Close the rear end of a small drone's fuselage. The cap comes off for service and sees rain, dust and -20 to 50 °C, but no flight load.

Datum: the seam plane, on the middle line at the height of the widest point; x across, z up. The shell ends there in a smooth symmetrical outline through (0, 50), (34.7, 47.4), (64.6, 38), (80.5, 20.4), (85, 0), (76.5, -32.8), (56.1, -59.3) and (25.5, -67). Its wall is 1.2 mm.

Four lugs lie flush with the seam inside the shell, with 1.7 mm pilot holes for 2.2 mm tapping screws at (±60, 28) and (±48, -32). Each lug is 6 mm wide and runs outward to the wall.

Two battery leads loop out up to 18 mm behind the seam, near the middle, from z = -48 to 35. Continue the fuselage's lines and round it off. We need 60 a year.

The cap carries nothing, so it can be a thin skin. Its double curvature and screw tunnels suit sintered PA12, and 60 a year wouldn't pay for a mould.

It is 53 mm long and narrows from 170 to 132 mm across, which clears the leads' 18 mm loop. The wall is about 1 mm, thickened to 2.8 mm at the seam, where the lip joins it.

A lip 1.2 mm thick reaches 1.5 mm into the shell and centres the cap, with 0.4 mm between it and the shell's wall. The lip is cut away 9 mm wide at each 6 mm lug.

The sides slope inward, so a screw head has no flat outside to sit on. Each screw therefore goes down a 5.2 mm tunnel to a 1.5 mm floor at the seam. The heads pull straight on the lugs, and the tunnels' 1 mm walls keep water out of the body.

The lip stands clear of the shell and doesn't seal the seam. The seam face and the four screw floors are therefore bedded in a sealant that stays soft, so that the cap still comes off; it is renewed each time.

The part in CadQuery (millimetres):

```python
"""Tail cap, in the fuselage's coordinates: the brief's datum lies at (0, 160, 298), y runs aft and z up."""

import math
import cadquery as cq

WALL, THIN = 1.2, 1  # THIN: of small, well curved covers
SHIELD = [(0, 1), (0.38, 0.925), (0.707, 0.707), (0.925, 0.38), (1, 0), (0.968, -0.25), (0.9, -0.49), (0.79, -0.71), (0.66, -0.885), (0.53, -0.97), (0.3, -1), (0, -1)]
SQUARE = [(0, 1), (0.45, 0.98), (0.84, 0.84), (0.98, 0.45), *SHIELD[4:]]
TAIL_ROWS = [(160, 85, 348, 298, 231, -0.4), (185, 80, 348, 303, 248, -0.7), (205, 73, 347, 309, 269, -0.95), (213, 66, 343, 312, 282, -1)]
TAIL_SEAM = TAIL_ROWS[0][0]
SCREW_FLOOR = 1.5  # under the head of a tapping screw
TAIL_SCREWS = [(60, 326), (48, 266)]
CLEAR = {2: 2.4, 2.2: 2.6, 2.5: 2.9, 3: 3.4}
SIDES = (1, -1)


def both(points):
    """A half outline closed by its mirror image about x = 0."""
    return [*points, *[(-x, y) for x, y in points[::-1] if abs(x) > 1e-9]]


def section(row, inset=0.0, shift=0.0):
    y, half, top, mid, keel, form = row
    shares = [(u + (p - u) * abs(form), v + (q - v) * abs(form)) for (u, v), (p, q) in zip(SHIELD, SQUARE)]
    points = both([(u * (half - inset), mid + v * ((top - mid if v > 0 else mid - keel) - inset)) for u, v in shares])
    edge = cq.Edge.makeSpline([cq.Vector(x, y + shift, z) for x, z in points], periodic=True, parameters=list(range(len(points) + 1)))
    return cq.Wire.assembleEdges([edge])


def loft(*sections):
    return cq.Workplane(obj=cq.Solid.makeLoft(list(sections)))


def seam_plane(aft=0.0):
    return cq.Workplane("XZ", origin=(0, TAIL_SEAM + aft, 0))


TAIL_SEATS = [(s * x, z) for x, z in TAIL_SCREWS for s in SIDES]

rows = TAIL_ROWS
room = (
    loft(section(rows[0], WALL + 0.4, 1.5), section(rows[1], THIN, -0.2), section(rows[2], THIN - 0.1, -0.6), section(rows[3], THIN - 0.4, -THIN))
    .union(loft(*[section(rows[0], 2 * WALL + 0.4, shift) for shift in (-3, 1.5)]))
    .cut(seam_plane().pushPoints(TAIL_SEATS).circle(2.6 + THIN).extrude(-60))
)

cap = (
    loft(*[section(row) for row in rows])
    .union(loft(section(rows[0], WALL + 0.4, -1.5), section(rows[0], WALL + 0.4)))
    .cut(room)
)
for x, z in TAIL_SEATS:  # the lip is notched at the shell's lugs
    angle = math.degrees(math.atan2(z - rows[0][3], x))
    notch = (
        seam_plane()
        .transformed(offset=(x, z, 0), rotate=(0, 0, angle))
        .moveTo(15, 0)
        .slot2D(30 + 9, 9)
        .extrude(4)
    )
    cap = cap.cut(notch)

cap = cap.cut(seam_plane().pushPoints(TAIL_SEATS).circle(CLEAR[2.2] / 2).extrude(4, both=True))
cap = cap.cut(seam_plane(SCREW_FLOOR).pushPoints(TAIL_SEATS).circle(2.6).extrude(-60))

result = cap
```
